A robot's gripping hand has to return to the same centre each time it is taken off the arm for service. Design the piece that centres it. The hand's base is an 8 mm aluminium plate with a 20 mm bore right through. It bolts flat against a stainless tool flange whose recess is 20 H7 and 5 mm deep, with a 0.5 mm chamfer at the mouth. Four M5 screws clamp the joint and a separate dowel sets the angle. Hand and load weigh 7 kg together. The piece must stay with the hand. One per robot, 25 a year, in a cleanroom.

One short plug with two fits answers this. The part in the plate is 20.04 mm and 8 mm long, a press fit through the full thickness, so it stays with the hand. The part that enters the flange is 19.97 mm, which slides in by hand and centres within a few hundredths.

It stands out 4 mm, leaving 1 mm to the recess's floor, so the plates always meet first. After the chamfers, about 3 mm of its length guides. If the screws lost their grip, 7 kg would press on it with 69 / (20 x 3) = 1.1 MPa.

I turn it from 303 stainless. Both diameters come from one clamping and so run true to each other, and the bare steel needs no plating that could flake in a cleanroom.

The part in OpenSCAD (millimetres):

```openscad
// Centring plug.

$fn = 96;

TOOL_RECESS = 20;

tight = TOOL_RECESS + 0.04;
free = TOOL_RECESS - 0.03;

// Revolves corners [diameter, z] about z.
module turned(profile) {
    rotate_extrude()
        polygon([for (c = profile) [c[0] / 2, c[1]]]);
}

turned([
    [0, -4], [free - 1, -4], [free, -3.5], [free, 0],
    [tight, 0.2], [tight, 7.5], [tight - 1, 8], [0, 8]
]);
```
